The outer ends of three planet pins need a support that turns with their carrier at 300 r/min. The carrier's posts end at z = 3, facing −z, with three M3 threads, 6.5 mm deep, on a 35 mm circle; midway between them, on a 30 mm circle, the pins' 4.5 mm ends stand out to z = 0.2, each with up to 225 N across it. A 7.3 mm pinion on the axis reaches z = 2.6, a cover that turns at another speed begins at z = −1.8, and a ring gear with a 52.9 mm bore must still slide over the assembled carrier. It runs in grease, and the shop needs 800 a year.

This is a flat ring, so I cut it by laser from 3 mm C45 sheet. Only the pin holes need accuracy, in place as well as in size: with 0.03 mm of play a hole may stand only 0.015 mm off its pin. A laser can miss by more than that, and a reamer follows the hole it finds. So the laser leaves these three out, and they are drilled, bored and reamed to 4.53 mm in one clamping on a machining centre, so that the lid drops over three pressed pins.

With the pins' chamfers taken off, about 2.5 mm of each bears in the lid: 225 / (4.5 × 2.5) = 20 MPa. The lid covers the pins' ends by 0.2 mm and leaves 1.8 mm to the cover. Cap screw heads, 3 mm high, would not fit in that gap, so the three M3 screws are countersunk.

The pins' load makes 3 × 225 × 0.015 = 10 N m, or about 190 N at each screw, which clamping friction and the countersinks hold. The outside is 44 mm, well inside the ring gear's bore. The 10 mm hole clears the pinion by 1.35 mm.

The part in FreeCAD (millimetres):

```python
"""Carrier lid. Carries the outer ends of the first pins. Origin: its outer face."""

from math import cos, radians, sin

import FreeCAD as App
import Part
from FreeCAD import Vector

PILOT_PLAY = 0.03
CLEARANCE = {2: 2.2, 2.5: 2.7, 3: 3.4, 4: 4.5, 5: 5.5, 6: 6.6}
SUNK_HEAD = 2.24  # ISO 10642: head over thread
PLANETS = 3
MODULE1 = 0.5
SUN1_TEETH = 12
PLANET1_TEETH = 48
ORBIT1 = MODULE1 * (SUN1_TEETH + PLANET1_TEETH) / 2
CARRIER_D = 44
LID_T = 3
LID_BORE = 10
LID_PCD = 35
PIN1_END_D = 4.5


def polar(radius, angle):
    return radius * cos(radians(angle)), radius * sin(radians(angle))


def circle_of(diameter, count, start=0):
    return [polar(diameter / 2, start + 360 * k / count) for k in range(count)]


LID_SCREWS = circle_of(LID_PCD, PLANETS, 60)

lid = Part.makeCylinder(CARRIER_D / 2, LID_T)
cuts = [Part.makeCylinder(LID_BORE / 2, LID_T)]
for x, y in circle_of(2 * ORBIT1, PLANETS):
    cuts.append(Part.makeCylinder((PIN1_END_D + PILOT_PLAY) / 2, LID_T, Vector(x, y, 0)))

# 90 degree countersinks, open at the outer face
head_r = 3 * SUNK_HEAD / 2
for x, y in LID_SCREWS:
    cuts.append(Part.makeCylinder(CLEARANCE[3] / 2, LID_T, Vector(x, y, 0)))
    cuts.append(Part.makeCone(head_r, 0, head_r, Vector(x, y, 0)))

for tool in cuts:
    lid = lid.cut(tool)

result = lid.removeSplitter()
Part.show(result)
```
